- Seals a removable lid over the electronics of an outdoor robot against rain and hose spray. The lid comes off for service, and the seal must work again afterwards.
- Datum: centre of the opening.
- Lid: flat aluminium, only 2 mm thick, 362 × 272 mm.
- Frame under it: flat, with an opening of 328 × 232 mm, corner radius 12.
- Eight M4 screws at (±173, ±126), (0, ±126) and (±173, 0). Each passes through a metal spacer, 7 mm across and 3 mm high, which sets the gap between lid and frame.
- Flatness: painted weldment below, thin sheet above; allow for some waviness.
- 40 a year, plus spares.

With a thin lid on a welded frame, the seal has to be soft and make up for waviness. A solid rubber sheet would bow the lid between screws. I use closed-cell neoprene foam, which takes up no water even at a cut edge.

It is 4.8 mm thick. The spacers stop the lid at 3 mm, so at each screw the foam is squeezed by 1.8 mm, or 38 %, however hard the screws are turned. Between screws, up to 173 mm apart, it still lifts the thin lid. I take a soft grade, about 25 kPa at 25 % squeeze: it pushes with some 0.8 N per mm of the 20 mm band at full squeeze, and the lid rises by roughly 0.9 mm midway before the two balance. About 0.9 mm of squeeze, or 19 %, is left there. The foam still presses all round, but midway it has only half the spring for uneven spots and for refitting, and a firmer grade would leave less.

The outline matches the lid and the inside matches the frame's opening. The band is then 17 mm wide at the sides and 20 mm at front and back. The holes are 7 mm, close round the spacers, with at least 4.5 mm of foam outside them and 5.5 mm inside.

It is profiled in one piece from sheet, so no corner has a joint. At this volume a cutting die isn't worth buying.

CAD program (FreeCAD, mm):

```python
"""Deck gasket. The centre of the opening lies at x = 0, y = -111, and the underside at z = 0."""

import FreeCAD as App
import Part
from FreeCAD import Vector

HULL_W = 372
WALL = 4
INNER_X = HULL_W / 2 - WALL
OPENING_X = 166
GASKET_T = 4.8
LID_SPACER_D = 7
DECK_LID_Y, DECK_OPENING_Y = (-247, 25), (-227, 5)
DECK_SCREWS = [(x, y) for x in (-173, 0, 173) for y in (-237, 15)] + [(x, -111) for x in (-173, 173)]
half_width = INNER_X - 1
span = DECK_LID_Y
thickness = GASKET_T
hole = LID_SPACER_D
opening = True
corner = 2


def upright_edges(shape):
    return [e for e in shape.Edges if abs(e.Vertexes[0].Z - e.Vertexes[-1].Z) > 1e-6]


plate = Part.makeBox(2 * half_width, span[1] - span[0], thickness, Vector(-half_width, span[0], 0))
if corner:
    plate = plate.makeFillet(corner, upright_edges(plate))

cutters = [Part.makeCylinder(hole / 2, thickness + 2, Vector(x, y, -1)) for x, y in DECK_SCREWS]
if opening:
    window = Part.makeBox(
        2 * OPENING_X - 4,
        DECK_OPENING_Y[1] - DECK_OPENING_Y[0],
        thickness + 2,
        Vector(2 - OPENING_X, DECK_OPENING_Y[0], -1),
    )
    cutters.append(window.makeFillet(12, upright_edges(window)))
plate = plate.cut(cutters)

result = plate
Part.show(result)
```
